The arm carries a camera clamp from the tilt disc of a motorized head. Datum: the tilt axis at the disc's face.

The disc is 40 mm across, with a 3/8"-16 thread on the axis and a 3 mm dowel at 12, 12 mm that stands out 2.5 mm. The screw there has a head 16 mm across and 3 mm high. The clamp sits 62 mm below the axis and 99 mm out. A 1/4"-20 screw from below holds it, with a head 12 mm across and 4 mm high; a 6 mm pin, 15 mm nearer the disc, stands 3.5 mm down from the clamp. The clamp's knob, on its outer side, hangs 3.75 mm below the arm's top face, so the clamp must stop after 17 mm inward, before the knob meets the arm's end.

For balance the clamp must rise by at least 40 mm and come inward by at least 15 mm, without turning. Accessory clamps for a 38 mm, 45° dovetail must grip the arm too. The camera weighs 2.3 kg. The arm sweeps over a box 92 mm from the axis. One per head, 1,000 a year.

Balance needs slides, so each leg has a long slot with a wider recess for the screw's head. The upright moves 47.5 mm on the disc, with the dowel running in a 3.05 mm groove that stops it turning. On the long leg the clamp's pin runs in the 6.5 mm slot, and the recess ends after 17 mm of travel.

Both legs are 38 mm wide and 10 mm thick, with a V along each edge, so they are dovetail rails themselves. Ten millimetres also lets each head sink 5 mm and leaves 5 mm under it.

The upright is weakest through slot, recess and grooves, with a modulus of about 360 mm³. The camera's 22.6 N at 94 mm bends it with 6 MPa there. At its lowest the arm reaches 75 mm from the axis, 17 mm clear of the box.

It is milled from 6061 angle, which saves cutting the L from a block, and anodised.

The model, in FreeCAD:

```python
"""Arm."""

import FreeCAD as App
import Part
from FreeCAD import Vector

DISC_PIN = (12, 12)
MOUNT_SLOT = 9.8
RAIL_W, RAIL_VEE, ARM_T, ARM_DROP, ARM_REACH, ARM_CORNER_R = 38, 3.5, 10, 72, 99, 5
ARM_SINK_W, ARM_SINK, UPRIGHT_SLOT_TO = 16.5, 5, 47.5
CLAMP_SLOT, CLAMP_SLOT_FROM, CLAMP_SINK_W = 6.5, 25, 13
KEYWAY_W, KEYWAY_DEPTH = 3.05, 3  # runs on the disc's dowel
CLAMP_HEAD = 12
CLAMP_TRAVEL = 17
CLAMP_SINK_FROM = ARM_REACH - CLAMP_TRAVEL + (CLAMP_SINK_W - CLAMP_HEAD) / 2  # stops the screw's head before the knob can reach the arm's end


def leg(plane, round_at, root):
    tip = round_at + (r if round_at > root else -r)
    a, b = Vector(root, -r, 0), Vector(round_at, -r, 0)
    c, d = Vector(round_at, r, 0), Vector(root, r, 0)
    wire = Part.Wire([
        Part.LineSegment(a, b).toShape(),
        Part.Arc(b, Vector(tip, 0, 0), c).toShape(),
        Part.LineSegment(c, d).toShape(),
        Part.LineSegment(d, a).toShape(),
    ])
    return Part.Face(wire).extrude(Vector(0, 0, ARM_T)).transformed(plane.toMatrix())


def slot(plane, a, b, width, start, depth, y=0):
    h = width / 2
    p1, p2 = Vector(a, y - h, start), Vector(b, y - h, start)
    p3, p4 = Vector(b, y + h, start), Vector(a, y + h, start)
    wire = Part.Wire([
        Part.LineSegment(p1, p2).toShape(),
        Part.Arc(p2, Vector(b + h, y, start), p3).toShape(),
        Part.LineSegment(p3, p4).toShape(),
        Part.Arc(p4, Vector(a - h, y, start), p1).toShape(),
    ])
    return Part.Face(wire).extrude(Vector(0, 0, depth)).transformed(plane.toMatrix())


def vee(centre, across, along):
    u, v = Vector(0, RAIL_VEE, 0), across * RAIL_VEE
    wire = Part.makePolygon([centre + u, centre + v, centre - u, centre - v, centre + u])
    return Part.Face(wire).extrude(along)


r = RAIL_W / 2
# Both planes have z into the arm
underside = App.Placement(Vector(0, 0, -ARM_DROP), App.Rotation())  # x runs out along the long leg
back = App.Placement(Vector(0, 0, 0), App.Rotation(Vector(0, 1, 0), 90))  # x runs down the upright

part = leg(underside, ARM_REACH, 0).fuse(leg(back, 0, ARM_DROP)).removeSplitter()
corner = [e for e in part.Edges if e.CenterOfMass.distanceToPoint(Vector(0, 0, -ARM_DROP)) < 0.01]
part = part.makeFillet(ARM_CORNER_R, corner)

cuts = []
for y in (-r, r):
    cuts.append(vee(Vector(ARM_T / 2, y, -ARM_DROP), Vector(1, 0, 0), Vector(0, 0, ARM_DROP + r)))
    cuts.append(vee(Vector(0, y, ARM_T / 2 - ARM_DROP), Vector(0, 0, 1), Vector(ARM_REACH + r, 0, 0)))

# Each leg has a slot, with a wider one for the screw's head
slots = [(back, 0, UPRIGHT_SLOT_TO, MOUNT_SLOT, 0, ARM_T), (back, 0, UPRIGHT_SLOT_TO, ARM_SINK_W, ARM_T - ARM_SINK, ARM_SINK),
         (underside, CLAMP_SLOT_FROM, ARM_REACH, CLAMP_SLOT, 0, ARM_T), (underside, CLAMP_SINK_FROM, ARM_REACH, CLAMP_SINK_W, 0, ARM_SINK)]
for plane, a, b, width, start, depth in slots:
    cuts.append(slot(plane, a, b, width, start, depth))
cuts.append(slot(back, DISC_PIN[0], DISC_PIN[0] + UPRIGHT_SLOT_TO, KEYWAY_W, 0, KEYWAY_DEPTH, -DISC_PIN[1]))

for tool in cuts:
    part = part.cut(tool)

result = part.removeSplitter()
Part.show(result)
```
